- First gear of a servo's train, fixed on the motor's shaft. Heights are from the motor's front face.
- Shaft: 1.5 mm, with a straight knurl 1.56 mm over its crests from 1.2 to 3.7 mm; it ends at 4.0 mm.
- Drives a brass wheel of 50 teeth, module 0.3, 20°, profile shift -0.4, at 9 mm centre distance and a ratio of 5:1. The wheel's face lies from 2.55 to 3.75 mm.
- Room: a 4.5 mm round pocket, open toward the wheel and closed at 4.3 mm. The motor's boss ends at 0.9 mm.
- Stall torque 8.9 mN m; up to 17,500 rpm, greased, both ways.
- 20,000 a year.

A ratio of 5:1 against 50 teeth means 10 teeth. With so few, a 20° tooth is undercut unless it is shifted outward by about 0.41 modules. A shift of +0.4 nearly cures that and balances the wheel's -0.4, so the 9 mm centre distance stays standard. The tips come to 3.84 mm, which clears the pocket by 0.3 mm.

The tooth force is 8.9 mN m / 1.5 mm = 6 N. On the wheel's face that bends a tooth with under 60 MPa, so free-cutting brass is enough. The pinion is turned from bar, drilled and hobbed.

The bore is a plain 1.5 mm; the knurl's crests bite 0.03 mm into it on each side. That leaves 0.5 mm of wall under the roots. The length is 2.8 mm, to use the whole knurl. Both ends are bevelled by 0.3 mm, and full teeth still cover all but 0.05 mm of the wheel's face.

The model, in CadQuery:

```python
"""Motor pinion. Origin: the middle of its lower end, 1.2 mm above the motor's front face."""

from math import acos, cos, pi, radians, sin, tan
import cadquery as cq


class Gear:
    def __init__(self, module, teeth, shift, backlash, angle=20):
        self.module = module
        self.teeth = teeth
        self.shift = shift
        self.backlash = backlash
        self.angle = angle


ROOT_FILLET = 0.35  # modules
MOTOR_PINION = Gear(0.3, 10, 0.4, 0.01)
LEAD_IN = 0.3
EDGE = 0.1
MOTOR_PINION_LENGTH = 2.8
MOTOR_SHAFT_D = 1.5


def polar(r, angle):
    return (r * cos(angle), r * sin(angle))


def tip_d(gear):
    return gear.module * (gear.teeth + 2 + 2 * gear.shift)


def root_d(gear):
    return gear.module * (gear.teeth - 2.5 + 2 * gear.shift)


def half_tooth(gear, r):
    """Half the angle that a tooth spans at radius r."""
    pitch_r, angle = gear.module * gear.teeth / 2, radians(gear.angle)
    thick = gear.module * (pi / 2 + 2 * gear.shift * tan(angle)) - gear.backlash
    roll = acos(min(1, pitch_r * cos(angle) / r))
    return thick / (2 * pitch_r) + tan(angle) - angle - (tan(roll) - roll)


def tooth_arcs(gear, tip, root, hollow):
    """Three points on each flank, tip and root of an involute outline; the first tooth lies on +X. The roots are rounded over the height hollow."""
    step = 2 * pi / gear.teeth
    radii = [root / 2 + hollow, (root / 2 + hollow + tip / 2) / 2, tip / 2]
    arcs = []
    for k in range(gear.teeth):
        rise = [polar(r, k * step - half_tooth(gear, r)) for r in radii]
        fall = [polar(r, k * step + half_tooth(gear, r)) for r in reversed(radii)]
        onward = polar(radii[0], (k + 1) * step - half_tooth(gear, radii[0]))
        arcs += [rise, [rise[-1], polar(tip / 2, k * step), fall[0]], fall, [fall[-1], polar(root / 2, (k + 0.5) * step), onward]]
    return arcs


def tooth_gaps(gear, length):
    """What the hob takes from a blank."""
    arcs = tooth_arcs(gear, tip_d(gear) + 0.03, root_d(gear), ROOT_FILLET * gear.module)
    gaps = cq.Workplane("XY").circle(tip_d(gear) / 2 + 0.1).moveTo(*arcs[0][0])
    for _, middle, end in arcs:
        gaps = gaps.threePointArc(middle, end)
    return gaps.close().extrude(length)


def turned(points):
    """A turned piece, from the (diameter, z) points of half its section."""
    half = cq.Workplane("XZ").polyline([(d / 2, z) for d, z in points]).close()
    return half.revolve(360, (0, 0, 0), (0, 1, 0))


def bore(d, z0, z1, edge=EDGE):
    """A bore with both mouths broken, from its upper end down."""
    return [(d + 2 * edge, z1), (d, z1 - edge), (d, z0 + edge), (d + 2 * edge, z0)]


def rim(d, z0, z1, edge=EDGE):
    """A rim with both edges broken, from its lower end up."""
    return [(d - 2 * edge, z0), (d, z0 + edge), (d, z1 - edge), (d - 2 * edge, z1)]


blank = turned(rim(tip_d(MOTOR_PINION), 0, MOTOR_PINION_LENGTH, LEAD_IN) + bore(MOTOR_SHAFT_D, 0, MOTOR_PINION_LENGTH))

result = blank.cut(tooth_gaps(MOTOR_PINION, MOTOR_PINION_LENGTH))
```
